Two planetary stages in line share the same tooth data: module 0.7, 20° pressure angle, four planets of 14 teeth on an 11.2 mm orbit radius, suns of 18 teeth. Design the fixed internal teeth that they roll in.

Measured from a stop in the steel housing, the first planets run from 0.3 to 7.8 mm and the second from 19.8 to 30.8 mm. Their carriers, 30 mm across, turn inside too, the last one ending at 41.5 mm. The housing bore is 41.5 mm, and a cover closes it at 42.5 mm.

The first planets are glass-filled nylon, the second sintered steel. At the worst start the planets push with 9 N and 31 N each, and the whole reaction is 2.6 N m. Grease is put in once, for life. Annual quantity 50,000.

Both stages need 18 + 2 × 14 = 46 internal teeth, so one part serves both. It is turned from thick C45 tube, and the teeth are broached straight through.

It is 42 mm long and fills the seat from the stop to 0.5 mm before the cover, so it cannot creep out. The outside is 41.56 mm, a 0.06 mm press fit. Even 1 MPa of grip holds 0.12 × π × 41.5 × 42 × 20.75 = 13.6 N m, five times the reaction, so no key is needed. Behind the tooth roots 3.8 mm of steel remains.

The teeth reach inward only 0.65 of a module. At full height they would go 0.40 mm below the planets' base circle, where the flank is no longer involute. At this height it is 0.16 mm. The tips then lie on 31.3 mm and clear the carriers by 0.6 mm.

CAD program (CadQuery, mm):

```python
"""Ring gear."""

import math
import cadquery as cq

PRESS = 0.06  # interference of the large turned seats, which are held to IT7
CORE_SEAT = 41.5
MODULE = 0.7
RING = 46
PRESSURE_ANGLE, THINNING = 20, 0.05  # each tooth gives half of the backlash
RING_ADDENDUM = 0.65  # modules: short, to clear the planets' roots
RING_L = 42


def teeth(count, addendum, dedendum, thinning):
    """An involute spur outline, with a tooth on +x and its root outside the base circle."""
    pitch = MODULE * count / 2
    base = pitch * math.cos(math.radians(PRESSURE_ANGLE))
    root, tip = pitch - dedendum * MODULE, pitch + addendum * MODULE
    middle = (root + tip) / 2

    def involute(r):
        angle = math.acos(base / r)
        return math.tan(angle) - angle

    def polar(r, angle):
        return r * math.cos(angle), r * math.sin(angle)

    def flank(r, tooth, side):
        half = (math.pi * MODULE / 2 - thinning) / (2 * pitch) + involute(pitch) - involute(r)
        return polar(r, 2 * math.pi * tooth / count + side * half)

    outline = cq.Workplane("XY").moveTo(*flank(root, 0, -1))
    for n in range(count):
        outline = (
            outline
            .threePointArc(flank(middle, n, -1), flank(tip, n, -1))
            .threePointArc(polar(tip, 2 * math.pi * n / count), flank(tip, n, 1))
            .threePointArc(flank(middle, n, 1), flank(root, n, 1))
            .threePointArc(polar(root, 2 * math.pi * (n + 0.5) / count), flank(root, n + 1, -1))
        )
    return outline.close()


ring_teeth = (
    teeth(RING, 1.25, RING_ADDENDUM, -THINNING)
    .extrude(RING_L)
    .rotate((0, 0, 0), (0, 0, 1), 180 / RING)
)

ring = (
    cq.Workplane("XY")
    .circle((CORE_SEAT + PRESS) / 2)
    .extrude(RING_L)
    .edges("%CIRCLE")
    .chamfer(0.3)
    .cut(ring_teeth)
)

result = ring
```
